A robot's wrist swings in a fork. One cheek of the fork drives it. The other only supports it, through a ball bearing, at the end where the wrist's cables turn. This part closes that end and carries the bearing.

Measured along the axis from the wrist barrel's end face:

- Barrel: Ø42 outside, Ø33 bore, four M2 threads on Ø38 at 45°, 5 mm deep.
- The cheek's inner face is at 12 mm. Its bearing, 10 x 19 x 5, sits from 12 to 17 mm.
- The cheek must pull off along the axis, with the bearing in it.
- The cables need a clear space of Ø30 up to 9 mm out.
- Radial load on the bearing: 50 N.

20 a year.

I make it a thin cup with a stub on its crown, turned from one piece of 6061-T6 so that stub and pilot run true to each other.

The pilot is Ø32.98 and enters the barrel by 1 mm. A 2 mm flange takes the M2 screws. The cup is hollow to Ø30 and 9.5 mm out, as the cables need, with walls just under 2 mm and a 1.5 mm crown.

The stub is Ø9.99 and 5 mm long. Its 0.01 mm of play lets the bearing slide off with the cheek. A Ø12.5 shoulder, 1 mm high, touches only the bearing's inner ring and keeps the cheek 1 mm off the crown.

The stub hardly feels the load: 50 N at 2.5 mm is 125 N mm, about 1.3 MPa.

CAD program (build123d, mm):

```python
"""Wrist cover. z = 0 is the barrel's end face, and z points out toward the cheek."""

import math
from build123d import *

WRIST_COVER = 12
WRIST_IDLER = (10, 19, 5)
FIT = 0.02
SLIDE = 0.01
CLEAR = {2: 2.2, 3: 3.4, 4: 4.5, 5: 5.5, 6: 6.6, 8: 9}
BOSS_T = 1.5
READER_T = 1
TRACK_GAP = 0.3


class Cartridge:
    """The sizes of one joint drive. z = 0 is the outer face of its output bearing; reducer, motor, brake and both encoder rings follow toward -z."""

    def __init__(self, **sizes):
        vars(self).update(sizes)
        self.z_cup = -self.cross[2] - self.clamp
        self.z_spigot = self.z_cup - BOSS_T + 0.1
        self.z_seat = self.z_cup - self.cup_length
        self.z_motor = self.z_seat - self.spline_w
        self.z_front = self.z_motor - self.lip
        self.z_room = self.z_front - self.ball[2]
        self.z_stack = self.z_room - self.air - self.winding
        self.z_back = self.z_stack - self.stack - self.winding - self.air
        self.z_end = self.z_back - 1
        self.z_rim = self.z_end - self.rim
        self.z_floor = self.z_back - self.ball[2] - self.wave[3]
        self.z_shield = self.z_floor - self.lip + 0.1
        self.z_reader = self.z_shield - self.brake
        self.z_tip = self.z_reader - TRACK_GAP - self.track
        self.z_tube = self.z_tip - TRACK_GAP - self.track
        self.z_tail = self.z_reader - self.reader
        self.z_plug = self.z_reader - READER_T - self.plug[2]


SMALL = Cartridge(  # the drive in the wrist's barrel
    name="Small", od=42, circle=38, flange=7, body=33, length=27, screw=2, mount_screw=12, cap=1.5, collar=3.5,
    cross=(20, 31, 5), relief=27, hub=24, hub_top=5, hub_circle=15, hub_holes=4, pin=(0, -7.5), tube=(5, 4.4), bush=2, clamp=1.5,
    spline=30, spline_w=4, spline_circle=25.5, spline_screw=25, cup=20.2, cup_length=15, boss=12.5, pilot=6, boss_circle=9, boss_screw=6, cup_pin=None,
    ball=(8, 12, 2.5), wave=(11.8, 9.8, 0.15, 0.5), lip=0.8, rim=1.7, stator=21, stack=6, winding=2.2, air=0.3, rotor=(9.5, 12.6), shaft_bore=5.5, nose=7.5,
    brake=0, reader=4.5, track=1.1, reader_d=(13.2, 21), tail_circle=17.4, tail_screw=4, plug=(3.4, 6.4, 3), plug_r=8.4, lead=1.5)
X, Y, Z = Vector(1, 0, 0), Vector(0, 1, 0), Vector(0, 0, 1)
DOWN = (Align.CENTER, Align.CENTER, Align.MAX)


def facing(point, way, across=None):
    """A place whose z points along way."""
    way = Vector(way)
    return Plane(point, across or (Y if abs(way.X) > 0.9 else X), way).location


def circle_of(diameter, count, start=0.0):
    return [(diameter / 2 * math.cos(a), diameter / 2 * math.sin(a)) for a in (math.radians(start + k * 360 / count) for k in range(count))]


def outline(plane, *corners, edge=fillet):
    """A sketch through corners (u, v) or (u, v, size): a size rounds that corner, or bevels it with edge=chamfer."""
    corners = [c for c, before in zip(corners, corners[-1:] + corners) if math.dist(c[:2], before[:2]) > 1e-6]
    if sum(a[0] * b[1] - a[1] * b[0] for a, b in zip(corners, corners[1:] + corners[:1])) < 0:
        corners.reverse()
    with BuildSketch(plane) as sketch:
        Polygon(*[c[:2] for c in corners], align=None)
        for u, v, size in (c for c in corners if len(c) > 2):
            edge(sketch.vertices().sort_by_distance((u, v, 0))[0], size)
    return sketch.sketch


def lathe(*corners, mode=Mode.ADD):
    """A turned body about z through corners (diameter, z) or (diameter, z, chamfer)."""
    revolve(outline(Plane.XZ, *[(c[0] / 2, *c[1:]) for c in corners], edge=chamfer), Axis.Z, mode=mode)


def holes(face, spots, diameter, depth):
    """Flat-ended holes into the face, at spots (u, v) on it."""
    with Locations(face), Locations(*spots):
        Cylinder(diameter / 2, depth, align=DOWN, mode=Mode.SUBTRACT)


def level(z, way=1):
    """The face at height z that looks up, or down; u and v on the lower one are x and -y."""
    return facing((0, 0, z), Z * way)


c = SMALL
bore = SMALL.body
height = WRIST_COVER
idler = WRIST_IDLER
rim = 2

crown, inside = c.circle - 1.9 * c.screw - 0.5, bore - 3
with BuildPart() as cover:
    lathe((0, height - 2.5), (inside, height - 2.5), (inside, -1), (bore - FIT, -1, 0.3), (bore - FIT, 0), (c.od, 0, 0.3), (c.od, rim, 0.3), (crown, rim), (crown, height - 1, 1),
          (idler[0] + 2.5, height - 1), (idler[0] + 2.5, height), (idler[0] - SLIDE, height), (idler[0] - SLIDE, height + idler[2], 0.3), (0, height + idler[2]))
    holes(level(rim), circle_of(c.circle, 4, 45), CLEAR[c.screw], rim)

result = cover.part
```
